A single-vane air motor needs a fixed block that separates its two ports, 3,000 a year. The chamber is 24 mm in bore and 13 mm long with 2 mm corner radii, round an 8 mm turning hub; the vane is 3.2 mm thick over its rubber and must swing 190° with room to spare; the 1.5 mm air passages enter 8 mm either side of the block's centreline, and two 2 mm dowels run parallel to the axis, 8.3 mm out from it and 2.8 mm either side of that line. A rubber frame 1.5 mm thick, needing a seat 1.4 mm from bore, floors and hub, seals the block, which takes 73 N from alternate sides at 0.7 MPa.

The block takes load but must never scrape the hub or bore, so it stands at least 0.3 mm clear of every chamber surface and leaves the sealing to the rubber. Acetal is stiff enough for 73 N shared by two dowels, and moulds cheaply at this volume.

Its flanks meet at 90° and are set so that the vane's rubber can lie flat against them; the vane then has 270° of free travel. At the bore the block is 12.8 mm wide, which leaves the air passages open.

It parts across its middle, with 0.6° of draft both ways. A parting line across the seal's groove would leak, so the groove is moulded with 0.2 mm to spare on its floor and on each flank, and milled all round to 1.6 mm wide. The dowel holes are 2.2 mm at the middle and widen outward with the draft, leaving about 0.9 mm of wall beside the groove.

The part in CadQuery (millimetres):

```python
"""Stopper."""

from math import radians, sin, tan
import cadquery as cq

PLAY = 0.1  # a side, in moulded and laser-cut openings
CHAMBER_D, CHAMBER_L, CHAMBER_CORNER = 24, 13, 2
CHAMBER_R, FLOOR = CHAMBER_D / 2, CHAMBER_L / 2
SEAL_SEAT = 1.4
LIP_T = 1.5
HUB_D = 8
JACKET_T = 3.2
FREE_TRAVEL = 270  # the vane's, with the stop bolts out
STOPPER_GAP, GROOVE_W = 0.3, LIP_T + PLAY
GROOVE_STOCK = 0.2  # moulded on the groove's floor and flanks, and milled off with the parting line
STOPPER_W, STOPPER_DRAFT = 12.8, 0.6
DOWEL_D = 2
DOWELS = [(8.3, 2.8), (8.3, -2.8)]


def paddle(inner, gap):
    """The chamber's half section from x = inner outward, `gap` short of bore and floors."""
    outer, end = CHAMBER_R - gap, FLOOR - gap
    return (
        cq.Sketch()
        .polygon([(inner, -end), (outer, -end), (outer, end), (inner, end), (inner, -end)])
        .vertices(">X")
        .fillet(CHAMBER_CORNER - gap)
    )


def drafted_paddle(gap):
    """The same from hub to bore, with draft both ways from its middle."""
    inner, outer, end = HUB_D / 2 + gap, CHAMBER_R - gap, FLOOR - gap
    lean = end * tan(radians(STOPPER_DRAFT))
    return (
        cq.Sketch()
        .polygon([
            (inner, 0), (inner + lean, -end), (outer - lean, -end), (outer, 0),
            (outer - lean, end), (inner + lean, end), (inner, 0),
        ])
        .vertices(">>X[-2]")
        .fillet(CHAMBER_CORNER - gap)
    )


milled = True

half_angle = (360 - FREE_TRAVEL) / 2
apex = JACKET_T / 2 / sin(radians(half_angle))
spread = STOPPER_W / 2
flank_end = apex + spread / tan(radians(half_angle))
lean = FLOOR * tan(radians(STOPPER_DRAFT))
waist = GROOVE_W / 2 - GROOVE_STOCK
mouth = waist + lean

ring = cq.Workplane("YZ").placeSketch(drafted_paddle(STOPPER_GAP)).revolve(360, (0, 0), (0, 1))
stopper = (
    cq.Workplane("XY")
    .polyline([(apex, 0), (flank_end, -spread), (CHAMBER_D, -spread), (CHAMBER_D, spread), (flank_end, spread)])
    .close()
    .extrude(FLOOR, both=True, taper=STOPPER_DRAFT)
    .intersect(ring)
)

# The seal's groove runs all round a web
groove = (
    cq.Workplane("YZ")
    .polyline([(waist, 0), (mouth, FLOOR), (-mouth, FLOOR), (-waist, 0), (-mouth, -FLOOR), (mouth, -FLOOR)])
    .close()
    .extrude(CHAMBER_R)
)
web = cq.Workplane("XZ").placeSketch(drafted_paddle(SEAL_SEAT - GROOVE_STOCK)).extrude(mouth, both=True)
stopper = stopper.cut(groove).union(web)
if milled:
    web = cq.Workplane("XZ").placeSketch(paddle(HUB_D / 2 + SEAL_SEAT, SEAL_SEAT)).extrude(GROOVE_W / 2, both=True)
    stopper = stopper.cut(cq.Workplane("XY").box(2 * CHAMBER_D, GROOVE_W, CHAMBER_L)).union(web)

dowel_r = DOWEL_D / 2 + PLAY
dowel_hole = (
    cq.Workplane("XZ")
    .polyline([(0, -FLOOR), (dowel_r + lean, -FLOOR), (dowel_r, 0), (dowel_r + lean, FLOOR), (0, FLOOR)])
    .close()
    .revolve(360, (0, 0), (0, 1))
)
for x, y in DOWELS:
    stopper = stopper.cut(dowel_hole.translate((x, y, 0)))

result = stopper
```
